- Carries the switchgear of a 220 V machine upright at the rear of its cabinet. It is wired on the bench and then put in through the front.
- Datum: the panel's middle, x to the right, y up.
- Fixing: four M5 threads in two rails behind it, at x ±365, y ±215.
- Room: 867 wide between the legs, and from y -290 to 280.
- To mount, all with M4 unless noted: four servo drives at x 80, 140, 200 and 260, holes at y 20 and 184; four 160 mm DIN rails, holes 136 apart; a mains filter, holes 76 apart; three level and two upright runs of cable trunking, three screws each.
- Also a 200 x 100 circuit board on six standoffs, and a clear guard on four M5 posts at x ±300, y ±205.
- Total load is about 8 kg. The plate must be earthed and be a good earth for what it carries.

Earthing decides the material. Paint would have to be masked or scraped at every device, so I use galvanised DX51D and leave it bare.

The sheet is 2 mm thick, 760 wide and 520 high, which leaves room to tilt it in between the legs. The two upright edges fold forward by 16 mm and stiffen it while it is carried with its devices on. Top and bottom stay flat.

Every device goes on from the front, because nobody reaches behind the panel once it is in. The M4 screws therefore get pressed-in nuts: 33 holes of 5.4 mm. Six 4.2 mm holes take the board's standoffs, and five 5 mm holes take studs for the earth and the guard's posts. The four fixing holes are 7 mm, to forgive the welded rails.

All holes are cut by laser in one go, so the layout costs no marking out.

The part in CadQuery (millimetres):

```python
"""Electrical panel."""

import itertools
import cadquery as cq


def pm(half, middle=0):
    """Two places, half to each side of a middle."""
    return (middle - half, middle + half)


def grid(*axes):
    """All points that the given x and y values make."""
    return list(itertools.product(*[a if isinstance(a, (tuple, list)) else (a,) for a in axes]))


def row(pitch, count, middle=0):
    """Evenly spaced places about a middle."""
    return [middle + pitch * (k - (count - 1) / 2) for k in range(count)]


LOOSE = {3: 4, 4: 5, 5: 7, 6: 8}  # holes that meet across bends or welds
CLINCH_HOLE, STUD_HOLE, STANDOFF_HOLE = {3: 4.2, 4: 5.4, 5: 6.4}, 5, 4.2
PANEL = (760, 520)
PANEL_T = 2
PANEL_LIP = 16
PANEL_SCREWS = grid(pm(365), pm(215))
DRIVE_X, DRIVE_Y, DRIVE_PITCH = row(60, 4, 170), 102, 164
SUPPLY_AT = (-228, DRIVE_Y)
BOARD_AT = (-45, DRIVE_Y)
BOARD_HOLES = grid(row(95, 3), pm(45))
DIN_Y, DIN_L, DIN_X = -138, 160, (225, -15, -190)
FILTER_AT, FILTER_PITCH = (110, DIN_Y), 76
DIN_AT = [*grid(DIN_X, DIN_Y), SUPPLY_AT]
PANEL_EARTH = (-290, DIN_Y)
CROSS_TRUNK_L = 620
SIDE_TRUNK_X = 333
CROSS_TRUNKS = (240, -36, -240)  # signals go on by the left side, power by the right
GUARD_POSTS = grid(pm(300), pm(205))


def trunk_holes(length):
    return row(length / 2 - 70, 3)


DRIVE_SCREWS = grid(DRIVE_X, pm(DRIVE_PITCH / 2, DRIVE_Y))
FILTER_SCREWS = grid(FILTER_AT[0], pm(FILTER_PITCH / 2, FILTER_AT[1]))
DIN_SCREWS = [(x, y) for middle, y in DIN_AT for x in pm(DIN_L / 2 - 12, middle)]
TRUNK_SCREWS = grid(trunk_holes(CROSS_TRUNK_L), CROSS_TRUNKS) + grid(pm(SIDE_TRUNK_X), trunk_holes(PANEL[1]))

# the inner bend radius is one thickness
inside = (
    cq.Workplane("XY")
    .box(PANEL[0] - 2 * PANEL_T, PANEL[1], PANEL_LIP, centered=(True, True, False))
    .faces("<Z").edges("|Y").fillet(PANEL_T)
)
panel = (
    cq.Workplane("XY", origin=(0, 0, -PANEL_T))
    .box(PANEL[0], PANEL[1], PANEL_LIP + PANEL_T, centered=(True, True, False))
    .faces("<Z").edges("|Y").fillet(2 * PANEL_T)
    .cut(inside)
)

panel = (
    panel.copyWorkplane(cq.Workplane("XY"))
    .pushPoints(PANEL_SCREWS).hole(LOOSE[5], PANEL_T)
    .pushPoints(DRIVE_SCREWS + FILTER_SCREWS + DIN_SCREWS + TRUNK_SCREWS).hole(CLINCH_HOLE[4], PANEL_T)
    .pushPoints([(BOARD_AT[0] + x, BOARD_AT[1] + y) for x, y in BOARD_HOLES]).hole(STANDOFF_HOLE, PANEL_T)
    .pushPoints([PANEL_EARTH, *GUARD_POSTS]).hole(STUD_HOLE, PANEL_T)
)

result = panel
```
